The rounded nose of a lunar rover's chassis needs a closure that keeps stones and dust out while a camera and lidar look forward through it. It spans two 10 mm side plates whose outer faces are 460 mm apart. Their half-round ends have a radius of 145 mm about a cross axis, with M4 threads 65° above and below the horizontal, 5 mm in from each outer face. Deck and belly lie flush with it, their outer faces 296 mm apart, and stop 0.5 mm short of its ends. Three 18 mm lenses lie 10 mm above the axis and 129 mm ahead of it, at 94.5, 13.5 and −94.5 mm from the middle. A curved window, 290 × 40 mm and centred at their height, is glued to the inside. It works in vacuum down to −55 °C. Two a year are needed.

The side plates give the inside radius of 145 mm, and the flush deck gives 148 mm outside. So this is a half cylinder of 3 mm 5052 sheet, 460 mm wide, resting on the plates' edges with four 4.5 mm holes over their threads.

The view goes through a row of square openings 4° above the middle, since 145 × sin 4° = 10 mm. They are 21 mm wide at 27 mm pitch. That pitch centres one on each lens, at 0.5 and 3.5 pitches from the middle, with 1.5 mm to spare round the 18 mm glass. The 6 mm bars between them shield the window from larger stones. Ten openings make a row of 264 mm, which leaves the window 13 mm of glued edge at each end and almost 10 mm above and below. All holes are laser-cut in the flat sheet, which is then rolled.

The sheet alone wouldn't keep dust out: the 0.5 mm joints to deck and belly would be open over the 440 mm between the plates. So the sheet is bedded in silicone on the plates' edges, and both joints are filled with it once the cover is screwed on. It is a low-outgassing grade that stays elastic at −55 °C. To take the cover off, the silicone is cut with a knife, and it is laid afresh at each mounting.

CAD program (build123d, mm):

```python
"""Nose cover: x points ahead, y up, and z along the cross axis, from the middle between the side plates."""

import math
from build123d import *

CLEAR = {3: 3.4, 4: 4.5, 5: 5.5, 6: 6.6, 8: 9, 10: 11, 12: 13.5}  # ISO 273
SPOT = {3: 6.5, 4: 8.5, 5: 9.5, 6: 11, 8: 15, 10: 18, 12: 20}  # counterbores, DIN 974
CHASSIS_W = 460
CHASSIS_R = 148
SHEET_T = 3
SIDE_T = 10
SIDE_R = CHASSIS_R - SHEET_T
COVER_BOLTS = (-65, 65)
NOSE_SLOTS, NOSE_SLOT, NOSE_SLOT_PITCH, NOSE_SLOT_ANGLE = 10, 21, 27, 4
BELOW = (Align.CENTER, Align.CENTER, Align.MAX)


def radial(angle, r, z):
    return Rot(0, 0, angle) * Pos(r, 0, z) * Rot(0, 90, 0)


def bore(places, d, depth, above=0):
    with Locations(*[place * Pos(0, 0, above) for place in places]):
        Cylinder(d / 2, depth + above, align=BELOW, mode=Mode.SUBTRACT)


def clear(places, m, depth, spot=0, above=0):
    """Clearance holes for screws of size m, counterbored spot deep."""
    bore(places, CLEAR[m], depth, above)
    if spot:
        bore(places, SPOT[m], spot, above)


def outline(points, plane=Plane.XY):
    """A closed outline; a third number is the radius of the arc that leads to that corner."""
    with BuildSketch(plane) as sketch:
        with BuildLine():
            for a, b in zip(points, [*points[1:], points[0]]):
                RadiusArc(a[:2], b[:2], b[2]) if len(b) > 2 else Line(a[:2], b[:2])
        make_face()
    return sketch.sketch


def section(points, edge=0, blend=0):
    """A half section (r, z), drawn anticlockwise; square outside corners are chamfered by edge, or all sharp ones rounded by blend."""
    out = []
    for a, b, c in zip([points[-1], *points], points, [*points[1:], points[0]]):
        u, v = Vector(*b[:2]) - Vector(*a[:2]), Vector(*c[:2]) - Vector(*b[:2])
        turn, straight = math.atan2(u.cross(v).Z, u.dot(v)), len(b) == len(c) == 2 and b[0] > 0
        wanted = blend * math.tan(abs(turn) / 2) * (abs(turn) > 0.5) if blend else edge * (math.sin(turn) > 0.99)
        size = min(wanted, *[(0.45 if blend else 0.3) * w.length for w in (u, v)]) * straight
        before, after = [tuple(Vector(*b) + w.normalized() * size)[:2] for w in (-u, v)]
        out += [before, (*after, -size / math.tan(turn / 2)) if blend else after] if size else [b]
    return outline(out, Plane.XZ)


def rolled(r, t, angles, z0, z1):
    """A strip of rolled sheet, r inside, between two angles."""
    with BuildPart() as strip:
        revolve(Rot(0, 0, angles[0]) * section([(r, z0), (r + t, z0), (r + t, z1), (r, z1)]), Axis.Z, angles[1] - angles[0])
    return strip.part


END_BOLTS = [radial(a, CHASSIS_R, s * (CHASSIS_W - SIDE_T) / 2) for a in COVER_BOLTS for s in (-1, 1)]


def make_tail_cover():
    with BuildPart() as cover:
        add(rolled(SIDE_R, SHEET_T, (-90, 90), -CHASSIS_W / 2, CHASSIS_W / 2))
        clear(END_BOLTS, 4, SHEET_T + 1)
    return cover.part


def nose_slots():
    with Locations(*[radial(NOSE_SLOT_ANGLE, CHASSIS_R, (k - (NOSE_SLOTS - 1) / 2) * NOSE_SLOT_PITCH) for k in range(NOSE_SLOTS)]):
        Box(NOSE_SLOT, NOSE_SLOT, 4 * SHEET_T, mode=Mode.SUBTRACT)


with BuildPart() as cover:  # bedded in silicone, which also fills the 0.5 mm joints to deck and belly
    add(make_tail_cover())
    nose_slots()

result = cover.part
```
